Two uprights, 208 mm apart, carry the shoulders, equipment and arms of a reception cabinet. Measured from the base plate's top, the shoulder plate lies at 640 mm; both plates have 6.6 mm holes 10 mm in front of and behind the upright's axis. Two 5 mm pins stand 7 mm out of the base plate, 5.5 mm to either side of that axis. M5 bolts cross from back to front at 306, 417 and 528 mm, and at 79 mm the upright passes a 41 x 21 mm opening, longer from front to back, which it locates. Each takes half of a 100 N knock at 417 mm, and a 200 N lean up to 82 mm outside its axis. 600 a year.

A standard 20 x 40 extrusion fits the opening with 0.5 mm all round and sets its deep side against the knock. Its two 5 mm ports lie 20 mm apart, just where the plates have their holes. Tapped M6, 18 mm deep, they need no brackets. The two pins slip into the hollow core and stop the foot from turning.

The knock puts 50 × 417 = 20.9 N m on the foot. With screws 10 and 30 mm from the edge it tips about, the far one takes 627 N, or 31 MPa in an M6.

The 6063 section is bought in bars and sawn to 640 mm. Three 5.5 mm cross holes, on the centre line, take the bolts.

CAD program (build123d, mm):

```python
"""Upright."""

from build123d import *

PLATE_Z = 100
PLATE_T = 5
RAIL_Z = 522
PROFILE_W, PROFILE_T, PORT_D, PORT_X, PORT_TAP = 40, 20, 5, 10, 18  # 2040 T-slot section, slot 6
SLOT_W, SLOT_LIP, SLOT_ROOM, SLOT_SIDE, SLOT_DEEP = 6.2, 1.6, 10.5, 3.7, 6.1
UPRIGHT_Z0, UPRIGHT_Z1 = PLATE_Z + PLATE_T, 745
TRAY_Z = RAIL_Z
TRAY_SCREW_Z = 111
BOLT_Z = [TRAY_Z + k * TRAY_SCREW_Z for k in (0, -1, 1)]  # cross holes in the uprights: the middle bolts hold the tray, the others tray and side rails
CLEAR = {4: 4.5, 5: 5.5, 6: 6.6}
UP = (Align.CENTER, Align.CENTER, Align.MIN)


def outline(*corners):
    """A face through (x, y) or (x, y, corner radius)."""
    with BuildSketch(mode=Mode.PRIVATE) as sketch:
        with BuildLine():
            Polyline(*[c[:2] for c in corners], close=True)
        make_face()
        for x, y, radius in (c for c in corners if len(c) == 3):
            fillet(sketch.vertices().sort_by_distance((x, y, 0))[0], radius)
    return sketch.face()


def profile_outline():
    """2040 aluminium section with six T-slots."""
    floor = SLOT_ROOM / 2 - (SLOT_DEEP - SLOT_SIDE)
    half = [(SLOT_W / 2, 1), (SLOT_W / 2, -SLOT_LIP), (SLOT_ROOM / 2, -SLOT_LIP), (SLOT_ROOM / 2, -SLOT_SIDE), (floor, -SLOT_DEEP)]
    slot = outline(*half, *[(-x, y) for x, y in half[::-1]])
    with BuildSketch() as section:
        RectangleRounded(PROFILE_W, PROFILE_T, 1.5)
        with Locations(*[Location((x, s * PROFILE_T / 2), 90 - 90 * s) for x in (-PORT_X, PORT_X) for s in (-1, 1)], *[Location((s * PROFILE_W / 2, 0), -90 * s) for s in (-1, 1)]):
            add(slot, mode=Mode.SUBTRACT)
        core = [(6.1, 2.9), (2.7, 6.3), (2.7, 8.2), (-2.7, 8.2), (-2.7, 6.3), (-6.1, 2.9)]
        add(outline(*core, *[(-x, -y) for x, y in core]), mode=Mode.SUBTRACT)
        with Locations((-PORT_X, 0), (PORT_X, 0)):
            Circle(PORT_D / 2, mode=Mode.SUBTRACT)
    return section.face()


length = UPRIGHT_Z1 - UPRIGHT_Z0
with BuildPart() as upright:
    extrude(profile_outline(), length, dir=(0, 0, 1))
    with Locations(*[(x, 0, z) for x in (-PORT_X, PORT_X) for z in (0, length - PORT_TAP)]):
        Cylinder(3, PORT_TAP, align=UP, mode=Mode.SUBTRACT)  # M6
    with Locations(*[Location((0, 0, z - UPRIGHT_Z0), (0, 90, 0)) for z in BOLT_Z]):
        Cylinder(CLEAR[5] / 2, 2 * PROFILE_W, mode=Mode.SUBTRACT)

result = upright.part
```
